A mower's cutting deck is raised by two electric actuators, one each side. This part anchors an actuator's rear end to the frame. The datum is the middle of its foot, on a 3 mm steel tray.

- The actuator's pin is 156 mm above the foot and 36 mm ahead of its middle, held by two 4 mm lugs, 12.5 mm either side of centre, that reach back to this part.
- A frame rail's flat side is 20 mm outboard of the datum; the rail's top is 15 mm above the foot.
- The actuator stalls at 2,000 N, fore or aft.
- A cable crosses 200 mm above the foot.
- It stands outdoors, and water mustn't collect inside.
- 600 are needed a year.

This is a short cantilever: 2,000 N at 156 mm gives 312 N m at the foot.

Square tube of 40 × 40 × 2 mm in S235 has a section modulus of 3,470 mm³, so the stress is 90 MPa against a yield of 235. Its flat front gives the two lugs a straight weld. With its middle 20 mm from the rail, its side lies flat on the rail and can be welded there as well as to the tray.

The length is 183 mm. That carries the tube past the lugs, which are centred 156 mm up, and ends it below the cable. The open top takes a standard 40 mm ribbed plug against rain. The plug isn't watertight, though, and a plain tray would close the foot and keep any water that seeps in. So the tray's designer is asked for a 6 mm drain hole under the middle of the tube, whose open foot lets the water out through it.

Two square saw cuts make the part. It needs no holes, since lugs, tray and rail are all welded to it, and it is powder-coated with the frame.

The part in build123d (millimetres):

```python
"""Upright. It is drawn lying along x: the origin is the middle of its foot, x points up and z to the rear."""

from functools import cache
from math import cos, radians, sin, tan
from build123d import *

TRACK_Y = 495
TUBE, TUBE_WALL, TUBE_R = 40, 3, 4
RAIL_Y, RAIL_Z, FRONT_X, FRONT_HALF, CORNER_ANGLE = 390, 325, -85, 241, 38
RAIL_BOTTOM = RAIL_Z - TUBE / 2
RAIL_OUT = RAIL_Y + TUBE / 2
CORNER_L = (RAIL_Y - FRONT_HALF) / sin(radians(CORNER_ANGLE))
RAIL_X = FRONT_X + CORNER_L * cos(radians(CORNER_ANGLE))
HOUSING_X0 = 755
HOUSING_T = 5
GEAR_FACE_Y = RAIL_OUT - HOUSING_T
BEAM_H, BEAM_X0, BEAM_X1, BEAM_BEVEL = 60, 165, 815, 45
POST_W = 30
POST_FOOT = 120
BRACE_ANGLE = 38
PACKER_H = 20
POST_Y = TRACK_Y - TUBE / 2 - POST_W / 2
BRACE_L = (POST_Y - RAIL_Y) / sin(radians(BRACE_ANGLE))
KNEE_Z = RAIL_BOTTOM - BRACE_L * cos(radians(BRACE_ANGLE))
TRAY_Z = 330
UPRIGHT_TOP = 513
LIGHT_WALL = 2
SOCKET_X0 = 190
SOCKET_X1 = 298
CARRIER = 35
CARRIER_X0 = -25
CARRIER_X1 = 303


def box_tube(w, h, wall, length, start=0, end=0, bevel=0):
    """Rectangular tube along x, w along y; start and end are mitres in plan, bevel slopes the far end in elevation."""
    with BuildPart() as tube:
        with BuildSketch(Plane.YZ.offset(-h - w)):
            RectangleRounded(w, h, TUBE_R)
            RectangleRounded(w - 2 * wall, h - 2 * wall, TUBE_R - wall, mode=Mode.SUBTRACT)
        extrude(amount=length + 2 * (h + w))
        split(bisect_by=Plane((0, 0, 0), z_dir=(1, -tan(radians(start)), 0)), keep=Keep.TOP)
        split(bisect_by=Plane((length, 0, 0), z_dir=(1, -tan(radians(end)), -tan(radians(bevel)))), keep=Keep.BOTTOM)
    return tube.part


FRONT_MITRE, RAIL_MITRE = (90 - CORNER_ANGLE) / 2, CORNER_ANGLE / 2
SAWN = {  # w, h, wall, length, and the mitres at its start and end
    "front bar": (TUBE, TUBE, TUBE_WALL, 2 * FRONT_HALF, -FRONT_MITRE, FRONT_MITRE),
    "corner tube": (TUBE, TUBE, TUBE_WALL, CORNER_L, FRONT_MITRE, -RAIL_MITRE),
    "rail": (TUBE, TUBE, TUBE_WALL, HOUSING_X0 - RAIL_X, RAIL_MITRE, 0),
    "rear tube": (TUBE, TUBE, LIGHT_WALL, 2 * GEAR_FACE_Y, 0, 0),
    "beam": (TUBE, BEAM_H, TUBE_WALL, BEAM_X1 - BEAM_X0, 0, 0, -BEAM_BEVEL),
    "post": (POST_W, TUBE, TUBE_WALL, KNEE_Z - POST_FOOT, 0, -BRACE_ANGLE / 2),
    "brace": (POST_W, TUBE, TUBE_WALL, BRACE_L, BRACE_ANGLE / 2, BRACE_ANGLE),
    "brace packer": (TUBE, TUBE, TUBE_WALL, PACKER_H, 0, 0),
    "upright": (TUBE, TUBE, LIGHT_WALL, UPRIGHT_TOP - TRAY_Z, 0, 0),
    "tension socket": (TUBE, TUBE, LIGHT_WALL, SOCKET_X1 - SOCKET_X0, 0, 0),
    "idler carrier": (CARRIER, CARRIER, TUBE_WALL, CARRIER_X1 - CARRIER_X0, 0, 0),
}


@cache
def make_upright():
    return box_tube(*SAWN["upright"])


result = make_upright()
```
